As pumps empty a drone's 70 L tank, air must come in through a vent cap. This neck carries the cap.

Requirements:
- The tank is HDPE with a 3.5 mm wall. Its flat top has a 25 mm hole for the neck. The joint must stay tight for life against pesticides.
- The cap has a 56 mm thread of 3 mm pitch in an 18 mm deep skirt. It presses a flat gasket, 38 to 53 mm in diameter, onto the neck's upper face.
- The filler's mouth stands 44 mm above the tank's top. The vent must open higher, so that an overfilled tank spills at the filler.
- Air flow is 40 L/min.
- 1,000 a year.

Glue doesn't hold on HDPE, so the neck is HDPE too and is spin-welded to the tank. That calls for a round part. At 1,000 a year I turn it from rod and save a mould.

A 24.8 mm spigot, 3.5 mm long, centres it in the hole. The 32 mm stem around it gives a flat ring that welds to the tank's top.

The upper face stands 53 mm above the tank, 9 mm higher than the filler's mouth. The 56 mm head is threaded for 20 mm, a little more than the cap's skirt, so the gasket seats before the thread runs out. Under the head a cone leads down to the stem.

An 18 mm bore runs right through. At 40 L/min the air moves at 2.6 m/s, which costs next to no pressure. It also leaves a broad, plain face for the gasket.

The model, in CadQuery:

```python
"""Vent neck. z = 0 is its upper face, and the tank's top lies at z = -53; TANK_TOP and VENT_TOP are heights in the drone."""

import cadquery as cq

TANK_WALL = 3.5
TANK_TOP = 801
VENT_D = 56
VENT_TOP = 854

PORT_D = 25
VENT_SKIRT = 18
VENT_H, VENT_BORE, VENT_FOOT = VENT_TOP - TANK_TOP, 18, 32
VENT_PROFILE = [(VENT_BORE / 2, 0), (VENT_D / 2 - 1, 0), (VENT_D / 2, -1), (VENT_D / 2, -VENT_SKIRT - 2), (VENT_FOOT / 2, -VENT_SKIRT - 14), (VENT_FOOT / 2, -VENT_H),
                (PORT_D / 2 - 0.1, -VENT_H), (PORT_D / 2 - 0.1, -VENT_H - TANK_WALL), (VENT_BORE / 2, -VENT_H - TANK_WALL)]

result = cq.Workplane("XZ").polyline(VENT_PROFILE).close().revolve(360, (0, 0), (0, 1))
```
